Forty-eight of these sheets, 960,000 a year, make the 24 mm high inner part of a motor's stator, which leads the field of a ten-pole rotor, 31 mm across, through twelve coils at 250 Hz. From the motor's axis, each coil sits on a former with a passage 4.0 mm wide at its narrow end, reaching from radius 16.6 to 25.3, and is pushed on from outside; afterwards a heated outer ring drops over the stack and shrinks onto it, with twelve seats 3.96 mm wide whose floors lie at 26.085 mm. The rotor needs 0.5 mm of running clearance, and peak torque is 1.91 N m.

The count and height give 0.5 mm sheet, which is thin enough for 250 Hz in M400-50A. At nearly a million a year it is stamped from strip.

The coils come on from outside, so each tooth is a plain bar with no head at its tip. It is 3.8 mm wide, 0.1 mm clear of the former on each side. The tip lies at 26.1 mm, 0.015 mm beyond the ring's seat, so the cooling ring grips every tooth and leaves no air gap there. The flanks stay 0.08 mm clear and don't fight that fit.

At the 32 mm bore the teeth widen into shoes that gather the magnets' flux. Bridges 0.45 mm thick join the shoes, so the twelve teeth stay one piece with a round bore. They leak some flux from tooth to tooth, and are kept thin because of it.

The model, in CadQuery:

```python
"""Tooth lamination."""

from math import cos, hypot, radians, sin, tan
import cadquery as cq

STATOR_BORE = 32
SHEET_T = 0.5
TEETH, TOOTH_W, TOOTH_TIP, SHOE = 12, 3.8, 26.1, 16.55
BRIDGE, BRIDGE_W, PUNCH_R = 0.45, 1.4, 0.25
ROOT_R = 0.1


def turned(x, y, angle):
    """The point (x, y) turned round the axis by an angle in degrees."""
    a = radians(angle)
    return x * cos(a) - y * sin(a), x * sin(a) + y * cos(a)


def around(corners, count):
    """The corners of one sector, repeated round the axis."""
    return [turned(x, y, 360 * k / count) for k in range(count) for x, y in corners]


def star_corners():
    """Twelve teeth, joined at the bore by thin bridges."""
    half, slot = TOOTH_W / 2, 180 / TEETH
    notch = [turned(STATOR_BORE / 2 + BRIDGE, way * BRIDGE_W / 2, slot) for way in (-0.6, 0.6)]
    lip = SHOE * tan(radians(slot)) - BRIDGE_W / 2
    return around([(SHOE, -lip), (SHOE, -half), (TOOTH_TIP, -half), (TOOTH_TIP, half), (SHOE, half), (SHOE, lip),
                   *notch], TEETH)


def at_root(edge):
    """Whether an upright edge stands where a tooth meets its shoe."""
    center = edge.Center()
    return abs(hypot(center.x, center.y) - hypot(SHOE, TOOTH_W / 2)) < 0.01


lamination = (
    cq.Workplane("XY")
    .polyline(star_corners())
    .close()
    .extrude(SHEET_T)
    .edges("|Z")
    .filter(lambda e: not at_root(e))
    .fillet(PUNCH_R)
    .edges("|Z")
    .filter(at_root)
    .fillet(ROOT_R)
)

result = lamination.cut(cq.Workplane("XY").circle(STATOR_BORE / 2).extrude(SHEET_T))
```
